- Fixes the lead of an ultrasonic probe to the side of a small hand-held carrier, so that tugs from the socket end don't reach the probe.
- Lead: 4 mm, round, soft jacket, with fine coaxial cores that mustn't be crushed.
- Datum: the carrier's flat side, with the lead lying on it. Two M3 threads, 6 mm deep, lie 6 mm to either side of the lead's axis.
- M3 x 8 cap screws with 5.5 mm heads are used.
- Surroundings: water couplant, -10 to 40 degrees C.
- One per scanner, 25 a year.

At 25 a year a mould makes no sense, and a saddle this small is fiddly to mill. It's printed in PA12 powder, which is tough and stands water.

The shape is a flat strip, 20 x 8 x 3 mm, with a hump over the lead. The channel is 4 mm wide but only 3.6 mm high, so the screws pull the clamp flat on the carrier and squeeze the jacket by 0.4 mm. The squeeze is set by the channel and not by how hard the screws are turned, which protects the cores.

The hump's wall is about 1.2 mm where it rises from the strip and 1.4 mm on top. It's narrow enough to leave about 0.4 mm beside the screw heads. With 3 mm under the heads, 5 mm of each screw goes into the 6 mm thread. The holes are 3.4 mm.

The model, in build123d:

```python
"""Cable clamp."""

from build123d import *

CLEARANCE = {2: 2.4, 3: 3.4, 4: 4.5}  # ISO 273
SMALL_SCREW = 3
CLAMP_SCREWS = 12
CLAMP_W = 8
CLAMP_T = 3
CLAMP_WALL = 1
CLAMP_PINCH = 0.4
PROBE_LEAD_D = 4

r = PROBE_LEAD_D / 2
with BuildPart() as clamp:
    with BuildSketch():
        SlotCenterToCenter(CLAMP_SCREWS, CLAMP_W)
    extrude(amount=CLAMP_T)
    with Locations((0, 0, r)):
        Cylinder(r + CLAMP_WALL, CLAMP_W, rotation=(90, 0, 0))
    split(bisect_by=Plane.XY)
    with BuildSketch(Plane.XZ):
        SlotOverall(2 * (PROBE_LEAD_D - CLAMP_PINCH), PROBE_LEAD_D, rotation=90)
    extrude(amount=CLAMP_W, both=True, mode=Mode.SUBTRACT)
    with GridLocations(CLAMP_SCREWS, 0, 2, 1):
        Hole(CLEARANCE[SMALL_SCREW] / 2)

result = clamp.part
```
